A knee damper's rod, which passes the leg's braking force from the knee's lever to the piston.
- Lower end: a bronze piston 10 mm thick with an M6 × 1 thread right through.
- Upper end: an aluminium eye with an M6 × 1 thread, 10 mm deep to the pin's bush; the eye's pin lies 15 mm above its seat.
- The seats of piston and eye are 64.3 mm apart.
- Between them the rod slides 41.7 mm through a 10 mm bronze bush, a polyurethane seal and a rubber wiper.
- It is pushed with up to 6.8 kN, and pulled with up to 5.6 kN when 150 bar stands above the piston.
- The upper part is out in damp, dusty air, and a scratch or rust there would cost the seal.
- 3 million steps; 400 rods a year.

Compression is mild: 6.8 kN over 77 mm² is 88 MPa, and Euler's load over the 79 mm from piston to pin is about 160 kN, so buckling is far off. The seal sets the surface. I use 42CrMo4 bar that comes quenched and tempered, turn it, grind the shank to 9.93 mm and hard-chrome it to 10 f7, which resists both rust and scratches if the chrome is at least 20 µm thick. The ground size leaves room for 21 to 29 µm; 9.96 mm would leave only 6 to 14 µm, too thin to keep rust out.

Both ends are alike: a 9 mm M6 × 1 stud below a square shoulder. The push goes through the shoulder, on about 41 mm² or 165 MPa, so the thread sees only the pull: 5.6 kN on the 16.6 mm² left in the relief behind it is 340 MPa, under half of this steel's yield strength. A 1.5 mm relief behind each thread, 4.6 mm across, lets piston and eye screw right home. The shank's ends taper from 9.4 mm, so the seal's lip slides on without being cut.

CAD program (build123d, mm):

```python
"""Piston rod."""

import math
from build123d import *

CHROME_ROOM = 0.07  # taken off the rod's diameter, for 21 to 29 micrometres of chrome
CRANK, CRANK_ANGLE = 26, 55  # upper damper pin, from the upright toward the rear
LOWER_PIN = (-3, -165)
EYE_SHANK = 15
UPPER_PIN = (-CRANK * math.sin(math.radians(CRANK_ANGLE)), CRANK * math.cos(math.radians(CRANK_ANGLE)))
DAMPER_L = math.dist(UPPER_PIN, LOWER_PIN)
ROD_D = 10
PISTON_TOP = 101.5
ROD_THREAD = 6


def turned(profile):
    """A solid of revolution about z through corners (diameter, z); (diameter, z, radius) is reached by an arc."""
    edges = []
    for a, b in zip(profile, [*profile[1:], profile[0]]):
        start, end = Vector(a[0] / 2, 0, a[1]), Vector(b[0] / 2, 0, b[1])
        if len(b) == 2:
            edges.append(Edge.make_line(start, end))
        else:
            chord = end - start
            rise = math.copysign(abs(b[2]) - math.sqrt(b[2] ** 2 - chord.length**2 / 4), b[2])
            edges.append(Edge.make_three_point_arc(start, (start + end) / 2 + Vector(chord.Z, 0, -chord.X).normalized() * rise, end))
    return Solid.revolve(Face(Wire(edges)), 360, Axis.Z)


ROD_L, ROD_STUD, ROD_RELIEF = DAMPER_L - EYE_SHANK - PISTON_TOP, 9, 1.5
ROD_FIT, ROD_RELIEF_D = ROD_D - CHROME_ROOM, ROD_THREAD - 1.4  # the chrome brings it to f7
ROD_END = [(0, -ROD_STUD), (ROD_RELIEF_D, -ROD_STUD), (ROD_THREAD, 0.7 - ROD_STUD), (ROD_THREAD, -ROD_RELIEF), (ROD_RELIEF_D, -ROD_RELIEF),
           (ROD_RELIEF_D, 0), (ROD_D - 0.6, 0), (ROD_FIT, 0.8)]
ROD_PROFILE = [*ROD_END, *((d, ROD_L - z) for d, z in ROD_END[::-1])]

with BuildPart() as rod:
    add(turned(ROD_PROFILE))

result = rod.part
```
